Holds three plastic phone covers still and in known places under a dispensing needle. Positions are from the tray's middle, y to the rear.

- Covers: 152 x 55 x 2.5 mm, corner radius 3 mm, put in and lifted out by hand from above. Their top faces must stand free for the needle.
- The needle reaches from y = -110 to 190 and x = -193 to 107. Beads run 3 mm or more inside a cover's edge.
- Four posts, 16 mm across, carry the tray at x = ±45, y = ±41.5. Each has a 7 mm pilot, 3 mm high, with an M5 thread. Screws come from above with 10 mm washers.
- Nothing may stand above the tray but the covers.
- Rails at x = ±158.
- 60 a year.

The nests must stay true to the posts, so I mill everything from one 10 mm plate of 6061, 182 x 250 mm, and anodise it black, against which a white cover shows up.

Each nest is 0.4 mm larger than its cover and 2 mm deep, which leaves 0.5 mm of cover standing proud. A 1 mm chamfer leads the cover in. The pitch is 83 mm, so the posts fall in the bars midway between nests, and the front bead is still within reach.

For lifting out, a slot of 24 x 79 mm crosses each nest, 7 mm deep. It gives a fingertip 12 mm beside the cover. Between slots 4 mm of bar remains, and at the ends a 2.5 mm wall. The chamfers thin these to 2 and 1.5 mm at the top, the tray's most delicate spots.

The posts' pilots enter reamed 7 mm holes in a 3.5 mm web. Above them, 10.5 mm counterbores sink washer and screw head below the surface. One corner has a 4 mm hole.

The model, in build123d:

```python
"""Tray."""

from collections import namedtuple
from build123d import *

WAYS = {"+X": (1, 0, 0), "-X": (-1, 0, 0), "+Y": (0, 1, 0), "-Y": (0, -1, 0), "+Z": (0, 0, 1), "-Z": (0, 0, -1)}
PITCH = {3: 0.5, 4: 0.7, 5: 0.8, 6: 1, 8: 1.25}  # ISO coarse threads
CORE = {3: 2.5, 4: 3.3, 5: 4.2, 6: 5, 8: 6.8}
RUN_OUT = 2.5  # pitches of core hole under a blind thread
REAM_STOCK, REAM_ROOM = 0.2, 0.6  # left for the reamer, and drilled beyond it
LEAD_IN = 0.4
HIGH = (Align.CENTER, Align.CENTER, Align.MAX)
Holes = namedtuple("Holes", "kind way spots d depth through head sink", defaults=(True, 0, 0))  # way: the face they open to


def drilled(d, way, spots, depth, through=True):
    return Holes("drilled", way, spots, d, depth, through)


def reamed(d, way, spots, depth, through=False):
    return Holes("reamed", way, spots, d, depth, through)


def mouths(holes):
    return [Plane(spot, z_dir=WAYS[holes.way]).location for spot in holes.spots]


def cut_holes(table):
    """Cuts a table of holes into the part being built."""
    for holes in table.values():
        with Locations(*mouths(holes)):
            Cylinder(holes.d / 2, holes.depth, align=HIGH, mode=Mode.SUBTRACT)
            if holes.kind == "tapped" and not holes.through:
                Cylinder(CORE[holes.d] / 2, holes.depth + RUN_OUT * PITCH[holes.d], align=HIGH, mode=Mode.SUBTRACT)
            if holes.kind in ("reamed", "bored"):
                Cone(holes.d / 2, holes.d / 2 + LEAD_IN, LEAD_IN, align=HIGH, mode=Mode.SUBTRACT)
            if holes.kind == "reamed" and not holes.through:
                Cylinder((holes.d - REAM_STOCK) / 2, holes.depth + REAM_ROOM, align=HIGH, mode=Mode.SUBTRACT)
            if holes.kind == "countersunk":
                Cone(holes.d / 2, holes.head / 2, (holes.head - holes.d) / 2, align=HIGH, mode=Mode.SUBTRACT)
            elif holes.head:
                Cylinder(holes.head / 2, holes.sink, align=HIGH, mode=Mode.SUBTRACT)


def around(size):
    return (-size / 2, size / 2)


TRAY_W = 182
TRAY_L = 250
TRAY_T = 10
PART, PART_R, PART_PITCH, NEST_DEEP = (152, 55, 2.5), 3, 83, 2
FINGER, FINGER_R, FINGER_DEEP, NEST_LEAD = (24, 79), 10, 7, 1  # a fingertip gets down beside the part, and a chamfer leads the part in
TRAY_PILOT = (7, 3)
TRAY_POSTS = [(x, y) for x in around(90) for y in around(PART_PITCH)]
TRAY_WEB = TRAY_PILOT[1] + 0.5
TRAY_HOLES = {"heads": drilled(10.5, "+Z", [(*p, TRAY_T) for p in TRAY_POSTS], TRAY_T - TRAY_WEB, False),
              "pilots": reamed(TRAY_PILOT[0], "+Z", [(*p, TRAY_WEB) for p in TRAY_POSTS], TRAY_WEB, True),
              "corner": drilled(4, "+Z", [(TRAY_W / 2 - 6, 6 - TRAY_L / 2, TRAY_T)], TRAY_T)}


def tray_outline():
    with BuildSketch() as outline:
        RectangleRounded(TRAY_W, TRAY_L, 3)
    return outline.sketch


def nests(grow=0):
    with BuildSketch() as pockets:
        with GridLocations(1, PART_PITCH, 1, 3):
            RectangleRounded(*[size + 0.4 + 2 * grow for size in PART[:2]], PART_R + 0.2 + grow)
    return pockets.sketch


def finger_slots(grow=0):
    with BuildSketch() as pockets:
        with GridLocations(1, PART_PITCH, 1, 3):
            RectangleRounded(*[size + 2 * grow for size in FINGER], FINGER_R + grow)
    return pockets.sketch


with BuildPart() as tray:
    extrude(tray_outline(), amount=TRAY_T)
    for pockets, deep in ((nests, NEST_DEEP), (finger_slots, FINGER_DEEP)):
        extrude(Plane.XY.offset(TRAY_T) * pockets(), amount=-deep, mode=Mode.SUBTRACT)
        extrude(Plane.XY.offset(TRAY_T - NEST_LEAD) * pockets(), amount=NEST_LEAD, taper=-45, mode=Mode.SUBTRACT)
    cut_holes(TRAY_HOLES)

result = tray.part
```
